- Last pinion in a servo's gear train; it drives the output wheel.
- Datum: lower face of the output wheel, z up.
- Output wheel: aluminium, 33 teeth, module 0.4, 25 degrees, shift -0.25, face z 0 to 3.75, on an axis 8.6 mm away. At stall it takes 192 N.
- Turns freely on a hardened Ø2 mm pin, at up to 310 rpm, between another gear at z -0.18 and a bush at z 6.03.
- Carries a hardened wheel from z 4.25 to 5.85 that brings in 0.42 N m. The wheel's bore has grooves matching this pinion's teeth, 4.2 mm across their bottoms.
- Ratio wanted: 3.3:1.
- The shop reams from 2 mm upward but grinds bores only from 3 mm.
- Greased, sealed from water. 50,000 needed yearly.

Ten teeth give the 3.3:1. At 25 degrees they need a shift of only 0.11 to avoid undercut, against 0.42 at 20 degrees. With +0.25 the teeth are thick at the root, and 0.59 mm of steel remains round the bore.

It is stainless 420, turned, hobbed and hardened to 52 HRC for the 192 N tooth load. The 2.02 mm bore is too small to grind afterwards. It is reamed first, and the steel is hardened in air so that the bore keeps its size. That gives 0.02 mm of running play on the pin until the wheel is pressed on. The press closes the bore under the wheel by some 0.007 mm and leaves about 0.013 mm there, so the bore is then tried with a pin, and lapped if it is tight.

At the upper end the teeth are turned down to a 4.215 mm stub. The wheel's grooves slide over them up to a shoulder, so tooth flanks carry the torque and the tips grip by 0.015 mm. The stub stands 0.1 mm past the wheel and takes the end thrust.

CAD program (CadQuery, mm):

```python
"""Third pinion, drawn upside down: the origin is the middle of the stub's end, at z 5.95 in the brief, and z points down from there."""

import math
import cadquery as cq


class Mesh:
    def __init__(self, module, pinion, wheel, angle, shift, tip_cut, backlash):
        self.module, self.pinion, self.wheel, self.angle = module, pinion, wheel, angle
        self.shift, self.tip_cut, self.backlash = shift, tip_cut, backlash


MESH_4 = Mesh(0.4, 10, 33, 25, 0.25, 0, 0.04)
PINION_BACKLASH = 0.005  # off each pinion's teeth, whose tips are narrow; the rest of a mesh's backlash comes off its wheel
PIN_D = 2.0
RUNNING_PLAY = 0.02
GEAR_BORE = PIN_D + RUNNING_PLAY
WHEEL_3_T = 1.6
WHEEL_3_BORE = 4.2
STUB_GRIP, STUB_PROUD, STUB_CHAMFER = 0.015, 0.1, 0.2  # each wheel is pressed on the turned-down teeth of its pinion, up to their shoulder
PINION_3_L = 6.05
EDGE_BREAK = 0.1


def shift_of(mesh, teeth):
    return mesh.shift if teeth == mesh.pinion else -mesh.shift


def backlash_of(mesh, teeth):
    return PINION_BACKLASH if teeth == mesh.pinion else round(mesh.backlash - PINION_BACKLASH, 3)


def tip_diameter(mesh, teeth):
    return mesh.module * (teeth + 2 + 2 * shift_of(mesh, teeth) - 2 * mesh.tip_cut * (teeth == mesh.pinion))


def teeth_plan(mesh, teeth, z=0.0, over=0.0):
    """Involute teeth of a mesh's pinion or wheel at height z, the first one on +x; over: drawn so far past the tips."""
    module, shift = mesh.module, shift_of(mesh, teeth)
    pressure, pitch_r = math.radians(mesh.angle), module * teeth / 2
    base_r, root_r = pitch_r * math.cos(pressure), pitch_r + module * (shift - 1.25)
    tip_r = tip_diameter(mesh, teeth) / 2 + over
    thickness = module * (math.pi / 2 + 2 * shift * math.tan(pressure)) - backlash_of(mesh, teeth)
    involute = lambda a: math.tan(a) - a
    half = lambda r: thickness / (2 * pitch_r) + involute(pressure) - involute(math.acos(min(base_r / r, 1)))
    point = lambda r, a: (r * math.cos(a), r * math.sin(a))
    radii, step = [root_r + (tip_r - root_r) * k / 5 for k in range(6)], 2 * math.pi / teeth
    plan = cq.Workplane("XY", origin=(0, 0, z))
    for middle in (k * step for k in range(teeth)):
        rising = [point(r, middle - half(r)) for r in radii]
        falling = [point(r, middle + half(r)) for r in reversed(radii)]
        plan = (
            plan.spline(rising)
            .threePointArc(point(tip_r, middle), falling[0])
            .spline(falling)
            .threePointArc(point(root_r, middle + step / 2), point(root_r, middle + step - half(root_r)))
        )
    return plan.close()


def pinion_profile(mesh, length, wheel_t, wheel_bore, chamfer_l, grip):
    """(radius, z) along the outside of a pinion's blank: the stub for its wheel, then the full teeth with their chamfer."""
    stub_r, tip_r, shoulder = (wheel_bore + grip) / 2, tip_diameter(mesh, mesh.pinion) / 2, wheel_t + STUB_PROUD
    return [(stub_r - STUB_CHAMFER, 0), (stub_r, STUB_CHAMFER), (stub_r, shoulder), (tip_r, shoulder), (tip_r, length - chamfer_l), (tip_r - chamfer_l, length)]


mesh = MESH_4
length = PINION_3_L
wheel_t = WHEEL_3_T
wheel_bore = WHEEL_3_BORE
chamfer_l = EDGE_BREAK
grip = STUB_GRIP

bore_r = GEAR_BORE / 2
blank = (
    cq.Workplane("XZ")
    .polyline([
        (bore_r + EDGE_BREAK, length), (bore_r, length - EDGE_BREAK), (bore_r, EDGE_BREAK), (bore_r + EDGE_BREAK, 0),
        *pinion_profile(mesh, length, wheel_t, wheel_bore, chamfer_l, grip),
    ])
    .close()
    .revolve(360, (0, 0, 0), (0, 1, 0))
)
gear = blank.intersect(teeth_plan(mesh, mesh.pinion, over=0.01).extrude(length))

result = gear
```
